One bolt holds a child's prosthetic foot to its leg adapter. It goes in from the sole and is tightened to 20 N m with a 6 mm hexagon key.

Starting at the face where foot and adapter meet:

- Upward, the adapter has an M8 thread, 12 mm deep. At least 9 mm must be engaged.
- Downward, a steel insert has an 8.4 mm bore, chamfered 0.5 mm at the seat to clear the fillet under the bolt's head. The bolt head seats 13 mm below the face, in a 14 mm counterbore.
- A rubber floor lies 32.5 mm below the face. Backed out, the bolt rests on it and must not stand above the face, or the adapter can't be put on.

At the foot's full rating each step bends the joint with 54 N m, enough to open the seat slightly, so the bolt feels part of it. The shoe is damp at times. Quantity: 2,000 a year.

Two limits fix the length. The thread needs 13 + 9 = 22 mm at least, and an 8 mm head leaves 24.5 mm of the 32.5 mm. I choose 24 mm: 11 mm engages, and the backed-out tip lies 0.5 mm under the face. A stock 25 mm screw would stick out.

The rest follows ISO 4762, so the 13 mm head clears its counterbore and the socket takes the clinic's key. The thread starts 4 mm under the head.

Tightening gives about 12.5 kN, or 342 MPa on the thread's 36.6 mm². Class 10.9, with a proof stress of about 830 MPa, leaves reserve for the steps that open the seat; fatigue there still has to be tested.

The blank is cold headed from 23MnB4, and its thread is rolled before hardening. Zinc plating protects it from damp. Baking follows, since steel this hard can turn brittle from the hydrogen of plating.

The part in FreeCAD (millimetres):

```python
"""Foot bolt. Socket head screw to ISO 4762 in a length of its own; the face under its head is at z = 0.

Drawn head up. In the foot it is turned over, with its tip up toward the adapter.
"""

import math

import FreeCAD as App
import Part
from FreeCAD import Vector

BOLT_D = 8
BOLT_LENGTH = 24
BOLT_HEAD_D = 13
BOLT_HEAD_HIGH = 8
BOLT_KEY = 6
BOLT_SOCKET = 4.4
BOLT_CHAMFER = 0.8
BOLT_FILLET = 0.4

shank, head = BOLT_D / 2, BOLT_HEAD_D / 2
profile = Part.makePolygon([
    Vector(0, 0, -BOLT_LENGTH),
    Vector(0, 0, BOLT_HEAD_HIGH),
    Vector(head - BOLT_CHAMFER, 0, BOLT_HEAD_HIGH),
    Vector(head, 0, BOLT_HEAD_HIGH - BOLT_CHAMFER),
    Vector(head, 0, 0),
    Vector(shank, 0, 0),
    Vector(shank, 0, -BOLT_LENGTH + BOLT_CHAMFER),
    Vector(shank - BOLT_CHAMFER, 0, -BOLT_LENGTH),
    Vector(0, 0, -BOLT_LENGTH),
])
bolt = Part.Face(profile).revolve(Vector(0, 0, 0), Vector(0, 0, 1), 360)
if bolt.ShapeType != "Solid":
    bolt = bolt.Solids[0]

# both edges of the face under the head
under_head = [e for e in bolt.Edges if isinstance(e.Curve, Part.Circle) and abs(e.CenterOfMass.z) < 1e-6]
bolt = bolt.makeFillet(BOLT_FILLET, under_head)

corner = BOLT_KEY / 2 / math.cos(math.pi / 6)
hexagon = Part.makePolygon([
    Vector(corner * math.cos(i * math.pi / 3), corner * math.sin(i * math.pi / 3), BOLT_HEAD_HIGH)
    for i in [0, 1, 2, 3, 4, 5, 0]
])
socket = Part.Face(hexagon).extrude(Vector(0, 0, -BOLT_SOCKET))

result = bolt.cut(socket)
Part.show(result)
```
